Each motor controller on a drone takes its supply through two of these, 2,400 a year, which join a 10 mm² lead, 7 mm over its insulation, to the underside of a circuit board so that the board can be unscrewed from above. With the board's underside as datum, an M4 screw comes down through a 4.3 mm hole and reaches 4.5 mm below it; a rubber seat supports the terminal at −4.5 mm, has a hexagonal pocket 7.94 mm across flats from there up to −1.5 mm, and a 7 mm hole below. The rubber is a plug 23 mm across, pressed into a 22 mm hole, which squeezes it onto what it holds. The pair stands 11 mm apart and carries 37.5 A in hover and 100 A for seconds, in damp air.

The pocket is hexagonal, so I start from hexagon bar, 7.94 mm across flats, and turn only what lies below the seat. Free-cutting C360 brass suits the lathe, takes solder and is tinned against damp.

The top 4.5 mm stay hexagonal: they rest on the rubber and can't spin while the screw is started. The M4 thread runs right through to the lead's cup, so the screw can't bottom. Below, the barrel is turned to 7 mm, as thick as the lead, and the rubber seals on both alike. The whole piece is 14 mm long. Its lower end has a cup 5.2 mm across and 6 mm deep, into which the lead is soldered on the bench. Meanwhile a plain stainless M4 × 8 screw, run home from the top, fills the 8 mm of thread and keeps the solder out of it. The cup's 0.9 mm wall still has 17 mm² of brass. Across the corners the hexagon measures 9.2 mm, so at 11 mm spacing the pair stays at least 1.8 mm apart.

CAD program (build123d, mm):

```python
"""Supply terminal."""

import math
from build123d import *

PITCH = {3: 0.5, 4: 0.7, 5: 0.8, 6: 1, 12: 1.75, 16: 1.5}
LEAD_D = 7
MOUNT_TOP = 32
PLUG_HEAD = 1.5
BOARD_H = 38
SUPPLY_HEX, SUPPLY_LENGTH, SUPPLY_CUP = 7.938, 14, (5.2, 6)  # for 10 mm2
DOWN = (0, 0, -1)


def corner(before, at, after, radius):
    """Start, middle and end of the arc that rounds a corner."""
    a, b = (before - at).normalized(), (after - at).normalized()
    half = math.acos(max(-1, min(1, a.dot(b)))) / 2
    reach = radius / math.tan(half)
    return at + a * reach, at + (a + b).normalized() * (radius / math.sin(half) - radius), at + b * reach


def rounded_path(points, radii, closed=False):
    edges, stops = [], []
    for k, (p, r) in enumerate(zip(points, radii)):
        stops.append(corner(points[k - 1], p, points[(k + 1) % len(points)], r) if r else (p, None, p))
    for k, (start, middle, end) in enumerate(stops):
        if middle is not None:
            edges.append(Edge.make_three_point_arc(start, middle, end))
        following = stops[(k + 1) % len(stops)][0]
        if (closed or k < len(stops) - 1) and (following - end).length > 1e-5:
            edges.append(Edge.make_line(end, following))
    return Wire(edges)


def outline(points, radius=0):
    """A face through points (x, y) or (x, y, corner radius)."""
    if sum(a[0] * b[1] - a[1] * b[0] for a, b in zip(points, [*points[1:], points[0]])) < 0:
        points = points[::-1]
    return Face(rounded_path([Vector(p[0], p[1]) for p in points], [p[2] if len(p) > 2 else radius for p in points], closed=True))


def turned(profile):
    """A body of revolution about z, from points (radius, z)."""
    with BuildPart() as body:
        with BuildSketch(Plane.XZ):
            add(outline(profile))
        revolve(axis=Axis.Z)
    return body.part


def rod(start, way, d, length):
    """A cylinder from start along way: the room of a hole."""
    return Solid.make_cylinder(d / 2, length, Plane(start, z_dir=way))


def supply_terminal_profile():
    """z = 0 lies against the board. The barrel is as thick as its lead, and the grommet grips both."""
    head, cup, core, outside = MOUNT_TOP + PLUG_HEAD - BOARD_H, SUPPLY_CUP[1] - SUPPLY_LENGTH, (4 - PITCH[4]) / 2, SUPPLY_HEX * 0.6
    return [(core, 0), (outside, 0), (outside, head), (LEAD_D / 2, head), (LEAD_D / 2, 0.3 - SUPPLY_LENGTH), (LEAD_D / 2 - 0.3, -SUPPLY_LENGTH),
            (SUPPLY_CUP[0] / 2, -SUPPLY_LENGTH), (SUPPLY_CUP[0] / 2, cup), (core, cup)]


with BuildPart() as terminal:
    with BuildSketch():
        RegularPolygon(SUPPLY_HEX / 2, 6, major_radius=False)
    extrude(amount=-SUPPLY_LENGTH)
    add(turned(supply_terminal_profile()), mode=Mode.INTERSECT)
    add(rod((0, 0, 0), DOWN, 4, SUPPLY_LENGTH), mode=Mode.SUBTRACT)

result = terminal.part
```
